Each key-driven pinion in a lathe chuck tries to push itself out of the rim. This part, fitted from behind, must stop it. Depths are in mm forward from the chuck's rear face, along the part's own hole.

- The hole: 9 across to 2.7 deep; M6 thread from 3.9 to 11.5; then 4.1 across from 13 to 38, through both halves of the body.
- The pinion's 28 mm bore cuts across the hole and leaves it open from 17 to 33.
- The pinion has a groove 4.2 wide there, centred on the hole. The groove's bottom comes within 2.5 of the hole's axis.
- Load: 1.1 kN sideways, about 25 deep, with the pinion's hard tooth ends rubbing past.
- Nothing may stand above the rear face, which seats on the spindle.
- It must come out with a screwdriver for service.
- 9,000 are needed a year.

One piece can be both screw and cross pin. A plain end, 4 mm across and 27 mm long, follows the M6 thread and reaches 36.7 mm deep. It bears in the body on both sides of the opening, with 3.7 mm beyond it, and stops 1.3 mm short of the bottom.

Taken as a beam resting on the edges of the 16 mm opening, the end sees 1.1 kN × 16 mm / 4 = 4.4 Nm, or about 700 MPa. With the rubbing, that calls for a hardened end, so the steel is 16MnCr5 with the end case hardened.

The steps only get smaller from head to tip, which suits cold heading at 9,000 a year; the thread is rolled. The head is 8.5 mm across and 2.4 mm high, so it lies 0.3 mm below the face. A 1.2 mm slot takes the screwdriver.

The part in CadQuery (millimetres):

```python
"""Retaining screw.

Z = 0 is the underside of the head, 2.7 mm deep in the hole; +Z points back, out of the hole.
"""

import cadquery as cq

BREAK = 0.5
SCREW_D = 6
RETAINER_SEAT_D = 9
RETAINER_HEAD_D, RETAINER_HEAD_H, RETAINER_THREAD, DRIVER_SLOT = 8.5, 2.4, 7, 1.2
PIN_D = 4
PIN_L = 27

head = cq.Workplane("XY").circle(RETAINER_HEAD_D / 2).extrude(RETAINER_HEAD_H).edges(">Z").chamfer(BREAK)
thread = cq.Workplane("XY").circle(SCREW_D / 2).extrude(-RETAINER_THREAD).edges("<Z").chamfer(BREAK)
pin = cq.Workplane("XY").circle(PIN_D / 2).extrude(-RETAINER_THREAD - PIN_L).edges("<Z").chamfer(BREAK)
slot = cq.Workplane("XY", origin=(0, 0, RETAINER_HEAD_H)).box(RETAINER_SEAT_D, DRIVER_SLOT, 2 * DRIVER_SLOT)

screw = head.union(thread).union(pin).cut(slot)

result = screw
```
